A vane actuator needs 1,000 pressure barrels a year, in which a vane with sliding seals sweeps a 96 mm circle, 35 mm long, at up to 8 bar. With the front flange's rear face as datum, the barrel enters a 104 mm pocket whose floor, 12 mm forward, is the chamber's front wall, and six M5 x 30 screws on a 57 mm radius hold it; behind the chamber sit a 30 x 38 x 5 U-cup and a 25 x 47 x 12 bearing, front face at 33 mm, which locates the shaft with a 0.5 mm shim and a circlip and takes 5.1 kN across. A sensor housing with a 90 mm bore seats at 25.5 mm on four M6 screws at 55 mm radius, a 24 mm wide divider at the top stands on two 5 mm dowels (14 mm apart, 37 mm up, ending at 27.5 mm), and a G1/8 fitting feeds each side of it.

Nearly every surface is coaxial, so the barrel is turned from 6061-T6 bar at both ends, then drilled and hard anodised for the sliding seals.

The chamber's wall is carried forward as a spigot to the pocket's floor, giving the vane one unbroken bore. The shoulder stops 0.2 mm short of the flange, so the screws clamp only the spigot's end and air can't slip past there. An O-ring groove seals the spigot, and a second one seals the sensor housing.

The mouth opens by 0.4 mm to let the seal lips in, and the rear corner is bevelled to match the seals' own bevel.

A 56 mm boss holds the bearing between its shoulder and the circlip groove. The shoulder is relieved so that it touches the outer ring only.

The ports sit 20 degrees each side of the top. Their 6 mm passages open just clear of the divider, whose edge lies at 14.5 degrees.

CAD program (build123d, mm):

```python
"""Barrel."""

import math
from build123d import *

PITCH = {3: 0.5, 4: 0.7, 5: 0.8, 6: 1, 8: 1.25, 10: 1.5}
TAP_DRILL = {3: 2.5, 4: 3.3, 5: 4.2, 6: 5, 8: 6.8, 10: 8.5}
CLEARANCE = {3: 3.2, 5: 5.5, 6: 6.6, 8: 8.4}
SINK = {3: 3.4, 4: 4.4, 5: 5.6, 6: 6.6, 8: 8.8, 10: 11}
BORE_CLIP, BORE_CLIP_T, BORE_CLIP_SLOT = (49.5, 4.4, 6.4, 7.3), 1.75, 1.85  # DIN 472, 47: groove, back, lug, gap
DRILL_POINT = 140
EDGE = 0.5
SPIGOT_PLAY = 0.05
BODY_D, BARREL_L, SEAM = 127, 25.5, 0.3
BORE_D = 96
CHAMBER_L = 35
SPIGOT_D, SPIGOT_L = 104, 12
SHOULDER_GAP = 0.2  # the screws clamp only the spigot's end on the chamber's floor, so that no air passes round the vane
REAR_SPIGOT_L, BOSS_D, BOSS_END_AT = 6.5, 56, 49.5
CORD_GROOVE_W = 2.7
CORD_GROOVE_DEPTH = 1.55
CORD_FROM_END = 3.6
MOUTH_L, MOUTH = 1.1, 0.4  # the chamber's lead-in, wider than the lips, which flare to fill it
CORNER, CORNER_ANGLE = 1, 30  # the chamber's rear corner is bevelled, so that both seals enter the mouth with a bevel of their own
CORNER_L = CORNER / math.tan(math.radians(CORNER_ANGLE))
CHAMBER_FRONT_AT, CHAMBER_REAR_AT = -SPIGOT_L, CHAMBER_L - SPIGOT_L
HOUSING_SCREW = 5
HOUSING_SCREWS = 6
HOUSING_SCREW_R = 57
HOUSING_BORE_D = 9.5
HOUSING_BORE_DEPTH = 5.5
PORT_BEARING, PORT_AT, PORT_SEAT_R, PORT_SEAT_D = 20, 14.5, 63, 14
PORT_D = 9.73
PORT_DRILL = 8.8
PORT_TAP_DEPTH, PORT_DRILL_DEPTH, PORT_SINK, PASSAGE_D = 8, 10.5, 10.4, 6
REAR_BEARING, REAR_BEARING_AT = (25, 47, 12), 33  # 6005-2RS; it locates the shaft, each ring between a shoulder and a shimmed circlip
SHIM_T = 0.5
REAR_RELIEF_D, RELIEF = 41, 0.4  # a shoulder touches one ring only
CUP_OD = 38
CUP_GROOVE_L = 6
CUP_LAND = 1.5
WALL_BORE_D = 30.4
SHIMS_AT = REAR_BEARING_AT + REAR_BEARING[2]
REAR_CLIPS_AT = SHIMS_AT + SHIM_T
BORE_GROOVE_AT = REAR_CLIPS_AT + BORE_CLIP_T - BORE_CLIP_SLOT
ROOM_D = 90
RING_SCREW = 6
RING_SCREWS = 4
RING_SCREW_R = 55
RING_TAP_DEPTH = 13
DOWEL_D = 5
DOWEL_PITCH = 14
DOWEL_R = 37
DOWEL_PLAY = 0.04
DOWEL_HOLE_DEPTH = {"flange": 6, "barrel": 5}
UP, DOWN = (Align.CENTER, Align.CENTER, Align.MIN), (Align.CENTER, Align.CENTER, Align.MAX)


def tan(degrees):
    return math.tan(math.radians(degrees))


def polar(r, angle):
    return r * math.cos(math.radians(angle)), r * math.sin(math.radians(angle))


def circle_of(r, count):
    """Evenly spaced places that straddle the top."""
    return [polar(r, 90 + (k + 0.5) * 360 / count) for k in range(count)]


def dowel_places():
    return [(side * DOWEL_PITCH / 2, DOWEL_R) for side in (-1, 1)]


def radial(bearing, r, z):
    """The plane at radius r that looks outward."""
    x, y = polar(1, 90 - bearing)
    return Plane((r * x, r * y, z), x_dir=(y, -x, 0), z_dir=(x, y, 0))


def broken(points):
    """The closed outline, with a chamfer at each point that has a third number."""
    outline = []
    for before, (x, y, *size), after in zip(points[-1:] + points[:-1], points, points[1:] + points[:1]):
        for other in (before, after) if size else ():
            share = size[0] / math.dist((x, y), other[:2])
            outline.append((x + (other[0] - x) * share, y + (other[1] - y) * share))
        if not size:
            outline.append((x, y))
    return outline


def half_section(points):
    with BuildSketch(Plane.XZ) as section:
        Polygon(*broken(points), align=None)
    return section.sketch


def groove(r, z, width, depth):
    """The corners of a groove in a half section, in the order of z; a negative width runs back, a negative depth outward."""
    return [(r, z), (r - depth, z), (r - depth, z + width), (r, z + width)]


def drilled(d, depth):
    """A blind hole with the drill's point, down from each current location."""
    revolved([(0, 0), (d / 2, 0), (d / 2, -depth), (0, -depth - d / 2 / tan(DRILL_POINT / 2))])


def reamed(d, depth):
    Cylinder(d / 2, depth, align=DOWN, mode=Mode.SUBTRACT)
    drilled(round(d) - 0.2, depth + 0.6)


def sunk(d):
    revolved([(0, 0), (d / 2, 0), (0, -d / 2)])


def revolved(points):
    add(Solid.revolve(half_section(points).face(), 360, Axis.Z), mode=Mode.SUBTRACT)


def drill_depth(thread, depth):
    return depth + 2 * PITCH[thread]


def tapped(thread, depth, blind=True):
    sunk(SINK[thread])
    Cylinder(thread / 2, depth, align=DOWN, mode=Mode.SUBTRACT)
    if blind:
        drilled(TAP_DRILL[thread], drill_depth(thread, depth))


def counterbored(thread, d, depth, through):
    sunk(d + 2 * SEAM)
    Cylinder(d / 2, depth, align=DOWN, mode=Mode.SUBTRACT)
    Cylinder(CLEARANCE[thread] / 2, through, align=DOWN, mode=Mode.SUBTRACT)


FRONT_CORD_AT, REAR_CORD_AT = CHAMBER_FRONT_AT + CORD_FROM_END, BARREL_L + REAR_SPIGOT_L - CORD_FROM_END + 0.6


def barrel_section():
    front_r, rear_r, rear_face = (SPIGOT_D - SPIGOT_PLAY) / 2, (ROOM_D - SPIGOT_PLAY) / 2, BARREL_L + REAR_SPIGOT_L
    return [(BORE_D / 2 + MOUTH, CHAMBER_FRONT_AT), (front_r, CHAMBER_FRONT_AT, 0.6), *groove(front_r, FRONT_CORD_AT - CORD_GROOVE_W / 2, CORD_GROOVE_W, CORD_GROOVE_DEPTH), (front_r, SHOULDER_GAP),
            (BODY_D / 2, SHOULDER_GAP, 0.7), (BODY_D / 2, BARREL_L, SEAM),
            (rear_r, BARREL_L), *groove(rear_r, REAR_CORD_AT - CORD_GROOVE_W / 2, CORD_GROOVE_W, CORD_GROOVE_DEPTH), (rear_r, rear_face, EDGE),
            (BOSS_D / 2, rear_face), (BOSS_D / 2, BOSS_END_AT, EDGE), (REAR_BEARING[1] / 2, BOSS_END_AT, EDGE),
            *groove(REAR_BEARING[1] / 2, BORE_GROOVE_AT + BORE_CLIP_SLOT, -BORE_CLIP_SLOT, (REAR_BEARING[1] - BORE_CLIP[0]) / 2), (REAR_BEARING[1] / 2, REAR_BEARING_AT),
            (REAR_RELIEF_D / 2, REAR_BEARING_AT), (REAR_RELIEF_D / 2 - RELIEF, REAR_BEARING_AT - RELIEF), (WALL_BORE_D / 2, REAR_BEARING_AT - RELIEF),
            *groove(WALL_BORE_D / 2, CHAMBER_REAR_AT + CUP_LAND + CUP_GROOVE_L, -CUP_GROOVE_L, (WALL_BORE_D - CUP_OD) / 2), (WALL_BORE_D / 2, CHAMBER_REAR_AT, SEAM),
            (BORE_D / 2 - CORNER, CHAMBER_REAR_AT), (BORE_D / 2, CHAMBER_REAR_AT - CORNER_L), (BORE_D / 2, CHAMBER_FRONT_AT + MOUTH_L)]


def port_planes():
    return [radial(side * PORT_BEARING, PORT_SEAT_R, PORT_AT) for side in (-1, 1)]


with BuildPart() as barrel:
    revolve(half_section(barrel_section()), Axis.Z)
    with Locations(*[(x, y, BARREL_L) for x, y in circle_of(HOUSING_SCREW_R, HOUSING_SCREWS)]):
        counterbored(HOUSING_SCREW, HOUSING_BORE_D, HOUSING_BORE_DEPTH, BARREL_L)
    with Locations(*[(x, y, BARREL_L) for x, y in circle_of(RING_SCREW_R, RING_SCREWS)]):
        tapped(RING_SCREW, RING_TAP_DEPTH)
    with Locations(*[Plane((x, y, CHAMBER_REAR_AT), z_dir=(0, 0, -1)) for x, y in dowel_places()]):
        reamed(DOWEL_D + DOWEL_PLAY, DOWEL_HOLE_DEPTH["barrel"])
    with Locations(*port_planes()):
        Cylinder(PORT_SEAT_D / 2, 1, align=UP, mode=Mode.SUBTRACT)
        sunk(PORT_SINK)
        Cylinder(PORT_D / 2, PORT_TAP_DEPTH, align=DOWN, mode=Mode.SUBTRACT)
        drilled(PORT_DRILL, PORT_DRILL_DEPTH)
        Cylinder(PASSAGE_D / 2, PORT_SEAT_R - BORE_D / 2 + 1, align=DOWN, mode=Mode.SUBTRACT)

result = barrel.part
```
